- Loose lid over the screw hopper of a benchtop feeder. The operator lifts it with one hand to refill, and should see the fill without lifting it.
- Opening in the feeder's roof: 185 x 83 mm with 2 mm corner radii.
- It rests on the hopper's two long walls, 70 mm apart inside, whose tops lie 3 mm below the roof's surface. The lid should end flush.
- A magnet, 27 x 14 x 8 mm, is taped underneath near the front edge, from 55 to 28 mm left of the middle. It tells a switch that the lid is on; while it is off, the feeder's motors halt.
- Inside the hopper a motor swings a brush. A drum with vanes turns just behind the rear wall, whose inner face lies 33 mm behind the opening's centre line. The drum is open to the hopper through a round mouth of 120 mm, centred 100 mm below the roof's surface and midway along the lid.
- No hinge or handle may stand above the roof.
- 200 a year.

Seeing the fill calls for a clear material. Tinted acrylic sheet, 3 mm thick, comes out flush with the roof and needs nothing but laser cutting and the gluing of a cup under its finger hole.

At 184 x 82 mm it has 0.5 mm of gap all round. It can't shift far enough to fall off a wall, or to take the magnet away from its switch.

A knob would stand above the roof, so the lid has an 18 mm hole for a finger. The hole lies 47 mm left of the middle, on the lid's centre line, which keeps it 12 mm behind the magnet. Lifted there, the lid tips up at one end and comes out easily.

An open hole isn't safe: the motors run while the lid is on, and a finger through it reaches the drum's mouth about 55 mm away, where ISO 13857 asks for 120 mm. So a closed clear acrylic cup, 38 mm across outside, 34 mm inside and 25 mm deep inside, with a 2 mm floor, is glued underneath and centred on the hole. It leaves a fingertip room to hook under the hole's edge, and clears the magnet by 2 mm.

The 2 mm corners match the opening. The hole does let dust in, but the cup catches it.

The model, in CadQuery:

```python
"""Hopper lid."""

import cadquery as cq

LID_W = 184
LID_L = 82
LID_T = 3
FINGER_AT = (-47, 0, 0)
CUP_D = 38
CUP_BORE = 34
CUP_DEPTH = 25
CUP_FLOOR = 2

lid = (
    cq.Workplane("XY")
    .box(LID_W, LID_L, LID_T, centered=(True, True, False))
    .edges("|Z")
    .fillet(2)
)

# a closed cup, glued on, keeps the finger from the drum
finger = cq.Workplane("XY", origin=FINGER_AT)
cup = finger.circle(CUP_D / 2).extrude(-(CUP_DEPTH + CUP_FLOOR))
bore = finger.circle(CUP_BORE / 2).extrude(-CUP_DEPTH)
hole = finger.circle(18 / 2).extrude(LID_T)  # for a finger

result = lid.union(cup).cut(bore).cut(hole)
```
